Three of these carry the disc mechanism of a portable CD player, 66 g with its disc, and must let it move 1.2 mm every way and bring it back to centre, with a natural frequency between 30 and 60 Hz. Each stands between two flat seats 8.2 mm apart, with facing spigots 5.6 mm across at the root and 1.2 mm high, and holds the mechanism midway by a plate 1.4 mm thick, in a 5.2 mm hole that is open to one side through a 3.4 mm slot. With 200,000 players a year, 600,000 are needed, to be pushed in by hand.

To reach 43 Hz, in the middle of the band, three mounts must share 0.066 × (2π × 43)² ≈ 4.8 N/mm, or 1.6 N/mm each. A solid rubber post of this size would be far too stiff, so I make a hollow bellows with a 0.6 mm wall, in silicone of 40 Shore A. The stiffness is an estimate, to be tested on samples. The mechanism sinks by 0.65 / 4.8 ≈ 0.14 mm.

The waist is 5.2 mm across and 1.4 mm high, to fit the plate. Being hollow, it squeezes through the 3.4 mm slot by hand. Above and below it the wall bulges to 9.4 mm, and these folds give the movement.

Both ends have 5.6 mm bores for the spigots. The free length is 8.6 mm, so each end is squeezed by 0.2 mm with the mechanism midway. The mechanism's weight takes 0.14 mm of that from the upper end, which at rest is still squeezed by 0.06 mm. When the mechanism moves the full 1.2 mm up or down from midway, the end that it moves away from lifts 1.2 - 0.2 = 1 mm off its seat; the spigot, 1.2 mm high, still holds it by 0.2 mm and leads it back. Meanwhile only the other half of each mount pushes back, with half the stiffness, so wide swings slow toward 43 / √2 ≈ 30 Hz, the very bottom of the band. The samples must be tested at wide swings too; if these fall below 30 Hz, the silicone must be harder.

It is compression moulded in a mould split lengthwise, over two cores that meet in the waist. The 8.2 mm core strips out through the 5.6 mm end, a stretch of about half, which soft silicone allows.

The part in FreeCAD (millimetres):

```python
"""Cushion. A hollow bellows of 40 Shore A, about 1.6 N/mm, on which the deck swings at about 40 Hz. The deck's fork sits in its waist, its ends on spigots."""

import FreeCAD as App
import Part
from FreeCAD import Vector

CEILING_Z = 16.2
CUSHION_Z = 8
FORK_Z = (11.4, 12.8)
CUSHION_D = 9.4
CUSHION_T = 0.6
CUSHION_SQUEEZE = 0.2
WAIST_D = 5.2
SPIGOT_D = 5.6


def cushion_section():
    """The upper half's outside, from the waist to the end, and its bore, from the end to the waist."""
    end, waist, bulge, t = SPIGOT_D / 2, WAIST_D / 2, CUSHION_D / 2, CUSHION_T
    fork, foot = (FORK_Z[1] - FORK_Z[0]) / 2, (CEILING_Z - CUSHION_Z) / 2 + CUSHION_SQUEEZE
    fold = (fork + foot) / 2 + 0.1
    return ([(waist, fork), (waist + t, fork), (waist + t, fork + 0.7), (bulge, fold - 0.25), (bulge, fold + 0.25), (end + t, foot - 0.6), (end + t, foot)],
            [(end, foot), (end, foot - 0.95), (bulge - t, fold), (waist - t, fork + 0.7)])


half = [corner for side in cushion_section() for corner in side]
corners = [Vector(r, 0, z) for r, z in half + [(r, -z) for r, z in half[::-1]]]
section = Part.Face(Part.makePolygon(corners + corners[:1]))
cushion = section.revolve(Vector(0, 0, 0), Vector(0, 0, 1), 360)

result = cushion
Part.show(result)
```
